A pickup's final drive needs the large gear that turns the differential. It must give 3.9 to 1, within 1%, with an 11-tooth pinion whose flanks will be derived from this gear's.

Zero is the differential's centre on the axle; plus is toward the pinion.
- The pinion's axis is square to the axle, passes 30 mm below it and lies at +25. Its head spans 74 to 109 mm from the axle's centre line and grows from 54 to 80 mm across.
- The differential case has a seat 148.06 mm across from -33 to -19, and a flange face at -33.
- Twelve M12 x 1.25 bolts on a 174 mm circle come through that flange and reach 13 mm past it.
- The gear must pass through the axle housing's opening, which is 220 mm round, centred on zero, with the usual two notches for the ring gear.
- Torque peaks at 5,700 N m, both ways, in short spells. Gear oil.
- 60,000 a year.

Eleven teeth times 3.9 is 42.9, so the gear has 43 teeth and the ratio is 3.909. The offset axes make it a hypoid gear with curved teeth, at a spiral angle of 29 degrees.

At 222 mm across it passes the opening only by way of the two notches, as near its back it stands up to 5.5 mm a side outside the 220 mm round. The mean tooth radius is 92.5 mm: 5,700 / 0.0925 = 62 kN on the teeth. The toothed face is about 33 mm wide, with fully round roots of R2.05 to keep the bending stress down. I estimate about 1,000 MPa there at the peak, which is for short spells only.

The blank is forged in 16MnCr5. Teeth are milled, carburised and polished, the bore and back ground, and the gear phosphated.

The bore is 148.0 mm, a light press on the seat. The threads are 15 mm deep in 17 mm holes, which leaves about 5 mm of steel under the tooth roots. They are kept out of the carburising, as hard threads could crack.

The part in FreeCAD (millimetres):

```python
"""Ring gear."""

import FreeCAD as App
import Part
from FreeCAD import Vector
from math import cos, radians, sin, tan


def cosd(angle): return cos(radians(angle))


def tand(angle): return tan(radians(angle))


def corner_arc(before, corner, after, radius):
    """Arc that rounds the corner between two straight lines."""
    a = (before - corner).normalize()
    b = (after - corner).normalize()
    half = a.getAngle(b) / 2
    bisector = (a + b).normalize()
    length = radius / tan(half)
    return Part.Arc(corner + a * length, corner + bisector * (radius / sin(half) - radius), corner + b * length)


RING_TEETH = 43
RING_R, RING_BORE, RING_BACK = 111, 74, -33
HEEL, TOE = (RING_R, -10), (80, 2)
ROOT_MID, ROOT_SLOPE = (92.5, -10.6), 26.5
ROOT_R = 2.05
CUTTER_R, SPIRAL = 95.25, 29  # the teeth curve like those of a 7.5 in face mill
CONVEX = 20
CONCAVE = 24
RING_BOLTS = 12
RING_BOLT_R = 87
RING_TAP = 15
RING_DRILL = 17

ORIGIN, Z_AXIS = Vector(0, 0, 0), Vector(0, 0, 1)

ROOT_PLANE = App.Placement(Vector(ROOT_MID[0], 0, ROOT_MID[1]), App.Rotation(Vector(0, 1, 0), ROOT_SLOPE))
CUTTER = (ROOT_PLANE * App.Placement(ORIGIN, App.Rotation(Z_AXIS, 90 - SPIRAL))
          * App.Placement(Vector(-CUTTER_R, 0, ROOT_R), App.Rotation()))  # the circle that the centre of a round root follows
RING_GEAR = [(RING_BORE, RING_BACK + 1), (RING_BORE + 1, RING_BACK), (RING_R - 2, RING_BACK), (RING_R, RING_BACK + 2), (RING_R, HEEL[1] - 1),
             (RING_R - 1.5, HEEL[1] + 0.6), TOE, (RING_BORE, -9)]

inner, outer, high = ROOT_R / cosd(CONVEX), ROOT_R / cosd(CONCAVE), 11
blade = [Vector(CUTTER_R - inner - high * tand(CONVEX), 0, high), Vector(CUTTER_R - inner + ROOT_R * tand(CONVEX), 0, -ROOT_R),
         Vector(CUTTER_R + outer - ROOT_R * tand(CONCAVE), 0, -ROOT_R), Vector(CUTTER_R + outer + high * tand(CONCAVE), 0, high)]
inner_arc = corner_arc(blade[0], blade[1], blade[2], ROOT_R - 0.02)
outer_arc = corner_arc(blade[1], blade[2], blade[3], ROOT_R - 0.02)
blade_curves = [Part.LineSegment(blade[0], inner_arc.StartPoint), inner_arc,
                Part.LineSegment(inner_arc.EndPoint, outer_arc.StartPoint), outer_arc,
                Part.LineSegment(outer_arc.EndPoint, blade[3]), Part.LineSegment(blade[3], blade[0])]
blade_face = Part.Face(Part.Wire([curve.toShape() for curve in blade_curves]))
gap = blade_face.revolve(ORIGIN, Z_AXIS, 36)
gap.Placement = CUTTER * App.Placement(ORIGIN, App.Rotation(Z_AXIS, -19))

profile = [Vector(x, 0, z) for x, z in RING_GEAR]
gear = Part.Face(Part.makePolygon(profile + profile[:1])).revolve(ORIGIN, Z_AXIS, 360)
for k in range(RING_TEETH):
    gear = gear.cut(gap.rotated(ORIGIN, Z_AXIS, k * 360 / RING_TEETH))

# blind tapped holes that run from the back toward +Z
bolts = [Vector(RING_BOLT_R * cos(radians(k * 360 / RING_BOLTS)), RING_BOLT_R * sin(radians(k * 360 / RING_BOLTS)), RING_BACK)
         for k in range(RING_BOLTS)]
taps = [Part.makeCylinder(12 / 2, RING_TAP, bolt) for bolt in bolts]
drills = [Part.makeCylinder((12 - 1.25) / 2, RING_DRILL, bolt) for bolt in bolts]

result = gear.cut(taps).cut(drills)
Part.show(result)
```
